- Backs the door opening of a control cabinet: carries the seal, and gives the locks something to pull on.
- Datum: outer face of the cabinet wall, which is 1.9 mm thick. The opening is 615 x 740 mm.
- Door: a pan 15 mm deep, flush with the wall, 3 mm smaller than the opening on every side.
- Seal: foam strip 17.5 mm wide, 6 mm thick, squeezed to 4 behind the door's rim.
- Two lock cams pull from 20.9 mm behind the datum. They reach to 5 mm short of the opening's edge.
- Hinge nuts behind the wall reach to 12 mm from the opening's edge.
- A controller 445 x 330 mm must pass through.
- Carton dust must stay out.
- 150 a year.

Door depth and squeezed seal add up to 19 mm, so the seal's seat lies 19 mm behind the wall's outer face. A shallow pan with a window gives that seat and its side walls in one piece. It is S235 sheet, 1.9 mm thick, so its back lies at 20.9 mm, exactly where the cams pull.

The pan's walls stand 5 mm outside the opening's edges. With their thickness they end 6.9 mm out, clear of the hinge nuts, and are welded to the wall's inner face.

The window is 579 x 704 mm. It leaves a rim 23 mm wide inside the walls, enough for the foam strip beside the bend. The rim reaches 18 mm into the opening, so the cams lap it by 13 mm. The controller passes easily.

The blank is laser-cut and bent on four sides. Its corners are welded shut to keep dust out. A plain notch 5.7 mm square at each would leave over 5 mm between the wall ends, too far to weld in this sheet, and would lead round the seal into the cabinet. So only the bends stop short, 4 mm from the pan's outer faces, and every wall runs on past its bend to 2.1 mm. That leaves 0.3 mm between the walls' edges, so that they don't foul each other in bending. The weld closes this seam and the hole, some 3 mm wide, where the bends cross.

The model, in FreeCAD:

```python
"""Door frame, where it sits in the cabinet: the wall's outer face is at y = -196, +y leads inward and z is up."""

import math
import FreeCAD as App
import Part
from FreeCAD import Vector

SHEET = 1.9
CAB_HALF = 196
DOOR_X = (155, 770)
DOOR_Z = (190, 930)
DOOR_DEPTH = 15
DOOR_LIP = 18
DOOR_SEAL = 4
FRAME_OUT = 5
CORNER_GAP = 0.2  # room for bending; seams and holes at the corners are welded shut, which isn't drawn


def outline(points):
    """A face through (point, radius) pairs; the corners are square, and rounded unless the radius is 0."""
    stops = []
    for (before, _), (here, radius), (after, _) in zip(points[-1:] + points[:-1], points, points[1:] + points[:1]):
        if not radius:
            stops.append([here])
            continue
        a, b = (before - here).normalize(), (after - here).normalize()
        middle = here + (a + b) * (radius * (1 - math.sqrt(0.5)))
        stops.append([here + a * radius, middle, here + b * radius])
    edges = []
    for stop, following in zip(stops, stops[1:] + stops[:1]):
        if len(stop) == 3:
            edges.append(Part.Arc(*stop).toShape())
        if (following[0] - stop[-1]).Length > 1e-6:
            edges.append(Part.LineSegment(stop[-1], following[0]).toShape())
    return Part.Face(Part.Wire(edges))


def folded(low, high, t=SHEET):
    """Section of a sheet with a wall at each end, as (across, y, radius), bent to an inside radius of its thickness."""
    return [
        (low, edge, 0), (low, floor, 2 * t), (high, floor, 2 * t), (high, edge, 0),
        (high - t, edge, 0), (high - t, floor - t, t), (low + t, floor - t, t), (low + t, edge, 0),
    ]


(x0, x1), (z0, z1) = ((a - FRAME_OUT - SHEET, b + FRAME_OUT + SHEET) for a, b in (DOOR_X, DOOR_Z))
edge, floor = SHEET - CAB_HALF, DOOR_DEPTH + DOOR_SEAL + SHEET - CAB_HALF
relief, wall_end, wall_back = 2 * SHEET + CORNER_GAP, SHEET + CORNER_GAP, floor - 2 * SHEET - CORNER_GAP

upright = outline([(Vector(x, y, z0 + relief), r) for x, y, r in folded(x0, x1)])
upright = upright.extrude(Vector(0, 0, z1 - z0 - 2 * relief))
level = outline([(Vector(x0 + relief, y, z), r) for z, y, r in folded(z0, z1)])
level = level.extrude(Vector(x1 - x0 - 2 * relief, 0, 0))

walls = []
for x in (x1 - SHEET, x0):  # the walls run on past their bends, to the corners
    walls.append(Part.makeBox(SHEET, wall_back - edge, z1 - z0 - 2 * wall_end, Vector(x, edge, z0 + wall_end)))
for z in (z0, z1 - SHEET):
    walls.append(Part.makeBox(x1 - x0 - 2 * wall_end, wall_back - edge, SHEET, Vector(x0 + wall_end, edge, z)))
frame = upright.multiFuse([level] + walls).removeSplitter()

(u0, u1), (v0, v1) = ((a + DOOR_LIP, b - DOOR_LIP) for a, b in (DOOR_X, DOOR_Z))
opening = outline([(Vector(u, 0, v), 5) for u, v in ((u0, v0), (u1, v0), (u1, v1), (u0, v1))])
opening = opening.extrude(Vector(0, -CAB_HALF, 0))

result = frame.cut(opening).removeSplitter()
Part.show(result)
```
